- Round cover that hides the turning joint between a toy car's body and its axle pod, and keeps fingers out.
- Datum: joint centre; z outward along the joint's axis, x up.
- It turns with the pod, half a turn and back, past a fixed disc 37.7 mm across at z = -0.1.
- A 13 mm square arm runs from the centre to the pod, 22.8° below the z axis. The cover is slipped over it.
- The pod ends in a ring round that arm. At its sides it is 14.6 mm from the centre, with an inner radius of 12.7; at its top and bottom 14.9 mm, with 12.3. It should keep the cover in place.
- A hood with an inner radius of 19.1 is cemented over the upper part. Its 1.6 mm peg points along z at x = 13.5.
- No load but knocks and a 1 m drop. 200,000 a year.

The pod's ring and the hood both call for a sphere of 19 mm radius: the ring's edge then passes about 0.3 mm off it at the closest points, top and bottom. The cover is therefore half a hollow ball, moulded in ABS with a 1.7 mm wall, which also cements well to the hood.

Its rim stops at z = 0.2, leaving 0.3 mm to the fixed disc. With the disc behind and the ring in front, the ball is trapped and needs no fastening of its own.

The arm leaves at a slant, but a slanted hole would need a slide in the mould. The opening is cut straight along z instead, 13.4 mm high and 13.2 wide. That is just enough for the arm's lower edge at the outer surface and its upper edge at the inner one. A 1.7 mm hole takes the hood's peg and sets its angle.

The part in CadQuery (millimetres):

```python
"""Neck ball. Z is the neck's axis here, X is up."""

from math import atan2, degrees, radians, sin, sqrt
import cadquery as cq

WHEEL_D = 102
WHEELBASE = 280
SEAM_HEIGHT = 49
NECK_X = 88  # centre of each neck's ball, from the middle of the body
NECK_TILT = 25  # the neck axes point outward and up, so that the body rises as it rolls over
AXLE_RISE = WHEEL_D / 2 - SEAM_HEIGHT
POD_PITCH = degrees(atan2(AXLE_RISE, WHEELBASE / 2 - NECK_X))
NECK_BEND = POD_PITCH - NECK_TILT
PEG_D, PEG_PLAY = 1.6, 0.1
JOINT_GAP = 0.2
BALL_R, BALL_WALL = 19, 1.7
HOOD_PEG_X = 13.5
TONGUE = 13

half, inner = TONGUE / 2 + 0.1, BALL_R - BALL_WALL
bottom = BALL_R * sin(radians(NECK_BEND) - atan2(half, sqrt(BALL_R ** 2 - half ** 2)))
ring = sqrt(inner ** 2 - half ** 2)
top = ring * sin(radians(NECK_BEND) + atan2(half, sqrt(ring ** 2 - half ** 2)))

upper = cq.Workplane("XY", origin=(0, 0, JOINT_GAP)).rect(3 * BALL_R, 3 * BALL_R).extrude(BALL_R + 1)
slot = cq.Workplane("XY").center((bottom + top) / 2, 0).rect(top - bottom, 2 * half).extrude(BALL_R + 1)
peg_hole = cq.Workplane("XY", origin=(HOOD_PEG_X, 0, 5)).circle((PEG_D + PEG_PLAY) / 2).extrude(BALL_R - 5)

result = (
    cq.Workplane("XY")
    .sphere(BALL_R)
    .cut(cq.Workplane("XY").sphere(inner))
    .intersect(upper)
    .cut(slot)  # for the tongue
    .cut(peg_hole)
)
```
